The drive and electronics on each printer trolley need a weatherproof box, and this part forms its front and two sides. They hang on a vertical plate and reach 248 mm out from it, within 230 mm either side of the box's middle.

The box opens toward the plate. A flat mouth frame closes the edge there: its front face is 6 mm from the plate, its opening 578 mm wide, and it extends to 318 mm either side of the middle, with screws at ±308 mm. Flat lids close the top and bottom, 558 mm apart. The whole box comes off by hand for service, so keep it light. Rain, cement dust and wash water hit it daily. Twelve a year.

Three walls from one sheet leave no seam on the weather side, so this is a U of 2 mm S235, laser-cut and folded twice. The inside bend radius is 2 mm.

It is 586 mm wide outside. The walls then stand on the mouth frame 2 mm outside its opening, which gives a weld ledge, and 15 mm inside its screws. The sides run from 6 to 400 mm off the plate, which leaves 150 mm in front of the cables. The height is the lids' 558 mm.

The sheet has no holes. Fixings are left to the mouth frame, and the lids are welded on all round, so water has no way in through this piece. It weighs about 12 kg: (586 + 2 x 394) x 558 x 2 mm of steel. Powder coating follows welding.

The part in CadQuery (millimetres):

```python
"""Hood."""

import cadquery as cq

BEND_R = {2: 2, 4: 4, 6: 8}  # inside radius by thickness
COVER_T = 2
GASKET_T = 3
GASKET_SQUEEZE = 1
GASKET_GAP = GASKET_T - GASKET_SQUEEZE
HOOD_W = 586
HOOD_D = 400
HOOD_H = 558
HOOD_FRAME_T = 4
HOOD_BACK = GASKET_GAP + HOOD_FRAME_T

inside = (
    cq.Workplane("XY", origin=(0, HOOD_BACK, 0))
    .box(HOOD_W - 2 * COVER_T, HOOD_D - HOOD_BACK - COVER_T, HOOD_H, centered=(True, False, False))
    .edges("|Z and >Y")
    .fillet(BEND_R[COVER_T])
)

hood = (
    cq.Workplane("XY", origin=(0, HOOD_BACK, 0))
    .box(HOOD_W, HOOD_D - HOOD_BACK, HOOD_H, centered=(True, False, False))
    .edges("|Z and >Y")
    .fillet(BEND_R[COVER_T] + COVER_T)
    .cut(inside)
)

result = hood
```
